Inside a model aircraft's sprung strut, a sliding member carries the wheel's fork. Datum is the floor of the upper tube's bore, with the strut extended.

The bore is 7.5 mm and 32 mm deep. The fork's sleeve starts at 52 mm and has a 7.42 mm hole, 14 mm deep, for a permanent joint; a 5.8 mm hole runs on through its lower end, 1.5 mm thick, and lets in the stop screw. A 5.6 mm coil spring stands on the floor; it needs 49.6 mm extended and 37.6 mm after the 12 mm stroke. An M3 screw rises from the floor through the spring. Its 5.5 mm head is 3 mm high with its underside at 52 mm, and it must stop the slide on a 1 mm O-ring. At full stroke the slide lands on the floor.

Bending at the tube's mouth is 1.7 N m. The surface shows, gets grass and dust, and is greased. 6,000 a year.

A hollow piston lets the spring sit inside, which keeps the strut slim. It is 7.45 mm outside, for 0.05 mm of play in the tube and a 0.03 mm press in the sleeve, so one pass of the lathe makes both fits.

The length is 54 mm. Its upper end stands 12 mm from the tube's floor and lands there at full stroke, and 20 mm is guided when extended. It is drilled 5.8 mm from both ends down to a 1.5 mm floor with a 3.2 mm hole. The spring pushes on one side of that floor; the other side meets the O-ring under the screw's head. The lower bore, 14.9 mm deep, gives the head room to travel, all but the last 1 mm: at full stroke the head reaches 15.9 mm below the floor, into the sleeve's 5.8 mm hole.

The wall is 0.83 mm, and 1.7 N m makes about 66 MPa, so free-cutting steel is enough. It is nickel-plated against rust. Both ends taper over 0.6 mm to lead in.

CAD program (OpenSCAD, mm):

```openscad
// Piston. The spring stands on its floor.
//
// z = 0 is the piston's upper end, 12 mm from the floor of the tube's bore with the strut extended; z runs toward the wheel.

$fn = 96;

TUBE_L = 45;
MOUTH_D = 7.5;
PIN_DEEP = 9.5;
TUBE_WEB = 3.5;
STROKE = 12;
TUBE_FLOOR = PIN_DEEP + TUBE_WEB;
SLIDE_PLAY = 0.05;
EDGE = 0.2;
PISTON_OUT = 20;
PISTON_D = MOUTH_D - SLIDE_PLAY;
PISTON_AT = TUBE_FLOOR + STROKE;
SLEEVE_AT = TUBE_L + PISTON_OUT;
SLEEVE_DEEP = 14;
PISTON_LEAD = 0.6;
PISTON_L = SLEEVE_AT + SLEEVE_DEEP - PISTON_AT;
STOP_L = 55;
STOP_CLEAR = 3.2;
STOP_AT = PIN_DEEP + 0.5 + STOP_L;
RING_GAP = 0.9;
PISTON_FLOOR = 1.5;
SPRING_L = STOP_AT - RING_GAP - PISTON_FLOOR - TUBE_FLOOR;
SPRING_BORE = 5.8;
SPRING_DEEP = SPRING_L - STROKE;

outer = PISTON_D / 2;
bore = SPRING_BORE / 2;
hole = STOP_CLEAR / 2;
under = SPRING_DEEP + PISTON_FLOOR;

module piston() {
    // Half the section of a turned piece, as (radius, z).
    rotate_extrude()
        polygon([
            [bore, 0],
            [outer - EDGE, 0],
            [outer, PISTON_LEAD],
            [outer, PISTON_L - PISTON_LEAD],
            [outer - EDGE, PISTON_L],
            [bore, PISTON_L],
            [bore, under],
            [hole, under],
            [hole, SPRING_DEEP],
            [bore, SPRING_DEEP]
        ]);
}

piston();
```
